- Finger latch that locks a drive carrier in its bay. Pinching it towards an opposite one frees the carrier.
- Datum: carrier's middle; y forward, x to the right seen from the front, z down from the underside of its roof.
- Sliding room: 24.6 wide, ending at y 49.4, 7.6 deep. The roof has a finger hole from y 15.3 to 38.8, up to 18 wide.
- A 7 mm spring presses on the latch's inner end at y 16.2, with 9 N at rest and 13 N pinched. The latch may move 6 mm inward.
- Carrier's end: y 53.35, notched around x -7.
- Bay wall: face y 53.75, 0.9 thick; window 5 wide at x -7, z -0.3 to 5.2.
- Must snap in when the carrier is pushed down, and hold a 0.7 kg drive against lifting.
- Flame-retardant, marked as a touch point.
- Sixty per enclosure: 240,000 a year.

The finger needs a wall to pull on and the bay needs a bolt, so one moulding combines an open cup and a nose. The cup is 24 x 33 mm and 7.3 mm deep, which leaves 0.3 mm of play at each side and in height. Its 1.6 mm walls are drafted 1°. The corners at its inner end have a 5.9 mm inside radius to suit a fingertip.

The nose is 2.6 mm wide and reaches y 55.3, so it stands 1.55 mm into the wall, through its full thickness. Its top is flat and can't be cammed out by lifting. Underneath it slopes back 2.4 mm over 5.6 mm, to inside the carrier's end, so pushing the carrier down drives the cup inward until the nose snaps into the window.

I choose orange PA6 V0 because it slides well and is tough at the thin nose. Everything draws up or down from the cup's rim, so a two-plate mould needs no slides, which matters at 240,000 a year.

CAD program (CadQuery, mm):

```python
"""Front latch. The rear (1) or front (-1) finger cup, with the ramped nose that stands in the cage wall.

The origin is at the carrier's middle, 157 below the underside of its roof; y runs to the rear and z up, both against the brief's.
"""

import cadquery as cq

PLAY, DRAFT = 0.3, 0.6
DRIVE_L = 147
CARRIER_L = 106.7
HEAD_H = 11.5
ROOF = 1.5
FLOOR_Z = DRIVE_L + 1.2
FLOOR_T = 1.2
ROOM_W, ROOM_L = 24.6, 98.8
CUPS_Y = 4
CUP_WALL = 1.6
LATCH_IN = 20.2
NOSE_X, NOSE_W, NOSE_H, NOSE_OUT = -7, 2.6, 6.6, 1.95

HEAD_TOP = DRIVE_L + HEAD_H
CEILING = HEAD_TOP - ROOF
LATCH_TOP = CEILING - 0.2


def latch_shell(way, inset=0):
    """The outside of a finger cup or, inset by its wall, the inside."""
    half = ROOM_W / 2 - PLAY - inset
    near, far = CUPS_Y + way * (LATCH_IN + inset), way * (ROOM_L / 2 - 0.15 - inset)
    near_side, far_side = ("<Y", ">Y")[::way]
    plan = (
        cq.Sketch()
        .rect(2 * half, abs(far - near))
        .vertices(near_side)
        .fillet(7.5 - inset)
        .reset()
        .vertices(far_side)
        .fillet(2.4 - inset)
        .reset()
    )
    return (
        cq.Workplane("XY", origin=(0, (near + far) / 2, LATCH_TOP))
        .placeSketch(plan)
        .extrude(FLOOR_Z + FLOOR_T + 0.1 + inset - LATCH_TOP, taper=1)
    )


way = -1

root, tip = way * (ROOM_L / 2 - 1), way * (CARRIER_L / 2 + NOSE_OUT)
nose = (
    cq.Workplane("XY", origin=(NOSE_X, (root + tip) / 2, LATCH_TOP))
    .rect(NOSE_W, abs(tip - root))
    .extrude(-NOSE_H, taper=DRAFT)
)

# The ramp under the nose, 2.4 in over 5.6 down
ramp = (
    cq.Workplane("YZ")
    .polyline(
        [
            (tip + way * 2.4, LATCH_TOP - 1 + 5.6),
            (tip - way * 2 * 2.4, LATCH_TOP - 1 - 2 * 5.6),
            (tip + way * 2.4, LATCH_TOP - 1 - 2 * 5.6),
        ]
    )
    .close()
    .extrude(ROOM_W, both=True)
)

result = nose.cut(ramp).union(latch_shell(way)).cut(latch_shell(way, CUP_WALL))
```
